A fingertip cap for the on-off switch in the crown of a desk vacuum. Heights are from the desk, with the switch latched on; everything is centred on one vertical axis.

The switch's stem is 4 mm across with a 0.2 mm chamfer, and its top is at 64.7. It rises 1.0 when released and sinks 0.8 when fully pressed. The switch body, 10 mm across, reaches 61.5; two small heads, 5.6 to 8.4 from the axis, reach 59.9. The shell has a 15.5 mm hole from 63.4 to 65.8. The cap should lie about level with the shell when on, and must not come out if someone picks at it. Normal force is 3 N, abuse 50 N. Yearly quantity: 50,000.

Picking fingers and off-centre presses shape this cap. It is 14.9 mm across, so it has 0.3 mm of play all round in the hole. A 17.4 mm flange below is wider than the hole and keeps it in. The flange's top is at 62.1 when latched and 63.1 when released, still 0.3 under the shell, so the switch can travel fully out.

A socket 2.2 mm deep and 3.94 mm across presses onto the stem until the roof stops it. The roof is 1.2 mm thick and ends at 65.9. Abuse of 50 N on the stem's 3.6 mm end face gives 4.9 MPa, easy for moulded ABS.

The underside is hollow round the socket, to clear the switch body. Fully pressed, the flange stays 0.2 above the small heads. The mould parts at the flange, where the shell hides the line and the gate.

CAD program (CadQuery, mm):

```python
"""Button."""

import cadquery as cq

WALL = 1.2  # skirt and flange
LEAD_IN = 0.3
DECK_Z = 30.3
BUTTON_HOLE_D, BUTTON_TOP_Z, BUTTON_PLAY = 15.5, 65.9, 0.3
COLLAR_Z = 63.4
BUTTON_FLANGE_D, FLANGE_T, FLANGE_PLAY = 17.4, WALL, 0.3  # the flange stays clear of the shell, so the switch can travel fully out
STEM_SOCKET, STEM_GRIP = 2.2, 0.06  # pressed on the switch's stem until the roof stops it, so it cannot tip
MOTOR_L = 25
MOTOR_TOP_Z = DECK_Z + MOTOR_L
MOTOR_PAD, MOTOR_PAD_SQUEEZE = (11, 3.2, 2), 0.5  # foam on the motor that stands under the switch; it counts toward the switch's height
CAP_ROOF_Z = MOTOR_TOP_Z + MOTOR_PAD[2] - MOTOR_PAD_SQUEEZE
CAP_TOP_Z = CAP_ROOF_Z + 1.3
STEM_D = 4
STEM_OUT = 7.6
LATCHED = 1
STEM_TOP_Z, FLANGE_Z = CAP_TOP_Z + STEM_OUT - LATCHED, COLLAR_Z - FLANGE_PLAY - LATCHED


r, foot_z, socket_z = BUTTON_HOLE_D / 2 - BUTTON_PLAY, FLANGE_Z - FLANGE_T, STEM_TOP_Z - STEM_SOCKET
socket_r, boss_r = (STEM_D - STEM_GRIP) / 2, STEM_D / 2 + 0.9
button = (
    cq.Workplane("XZ")
    .polyline([
        (0, BUTTON_TOP_Z), (r - 0.05, BUTTON_TOP_Z), (r, FLANGE_Z), (BUTTON_FLANGE_D / 2, FLANGE_Z), (BUTTON_FLANGE_D / 2, foot_z),
        (r - WALL, foot_z), (r - WALL - 0.05, STEM_TOP_Z), (boss_r + 0.05, STEM_TOP_Z), (boss_r, socket_z),
        (socket_r + LEAD_IN, socket_z), (socket_r, socket_z + LEAD_IN), (socket_r, STEM_TOP_Z), (0, STEM_TOP_Z)])
    .close()
    .revolve(360, (0, 0, 0), (0, 1, 0))
)
button = button.faces(">Z").edges().fillet(0.4)
# both edges of the roof between the boss and the skirt
button = (
    button.edges("%CIRCLE")
    .filter(lambda e: abs(e.Center().z - STEM_TOP_Z) < 0.01 and e.radius() > boss_r)
    .fillet(LEAD_IN)
)

result = button
```
